At the seams of a robot's forearm and wrist, a thin PTFE ring of Ø62.6 outside bridges the 0.3 mm gap between two links, one of which may turn at 360°/s. The part wanted here must press that PTFE ring down on both sides of the gap, keep out dust and splashes to IP54, and never rub on the turning link. From the fixed link's shoulder, the fixed seat is 7 mm long, then comes the gap, then 1.8 mm of track up to the turning link's shoulder; the PTFE ring covers 8.9 mm of this. Beyond their shoulders the links are up to Ø64, and the part must slide over them by hand whenever the screws below are needed. Make 20,000 a year.

To press without a clamp, the ring has to be elastic and smaller than its seat. It is moulded in NBR with a bore of 61.0 mm and stretched onto Ø62.6, about 2.6 %. Sliding it over a Ø64 link takes 4.9 %, which rubber bears easily and a hand can manage.

The width is 8.3 mm: 7 over the fixed seat, 0.3 over the gap and 1 over the track. So it presses the PTFE onto the moving side, yet ends 0.8 mm short of the turning shoulder. It lies on PTFE alone, and only the PTFE slides.

The free outside is 65.3 mm, which gives a 2.15 mm wall. Stretched on, the ring stands more than 1 mm proud of the links, so fingers can push it along. A plain rectangular section needs only a simple compression mould.

The part in FreeCAD (millimetres):

```python
"""Small flat ring."""

import FreeCAD as App
import Part
from FreeCAD import Vector

GAP = 0.3  # between two links, under the band
BAND_STEP = 1.2  # a port's lip is turned down by this for the two rings
SLIDE_RING = 0.5
FLAT_RING, FLAT_RING_OVER = 1.35, 1  # the rubber lies on the PTFE alone, and presses it onto the track over this length
FLAT_RING_STRETCH = 0.025

r = 32  # barrel
lip = 7  # length of the port's lip
lip_r = r - BAND_STEP


def ring(bore, outside, height):
    return Part.makeCylinder(outside / 2, height).cut(Part.makeCylinder(bore / 2, height))


seat = lip_r + SLIDE_RING

result = ring(round(2 * seat * (1 - FLAT_RING_STRETCH), 1), 2 * (seat + FLAT_RING), lip + GAP + FLAT_RING_OVER)
Part.show(result)
```
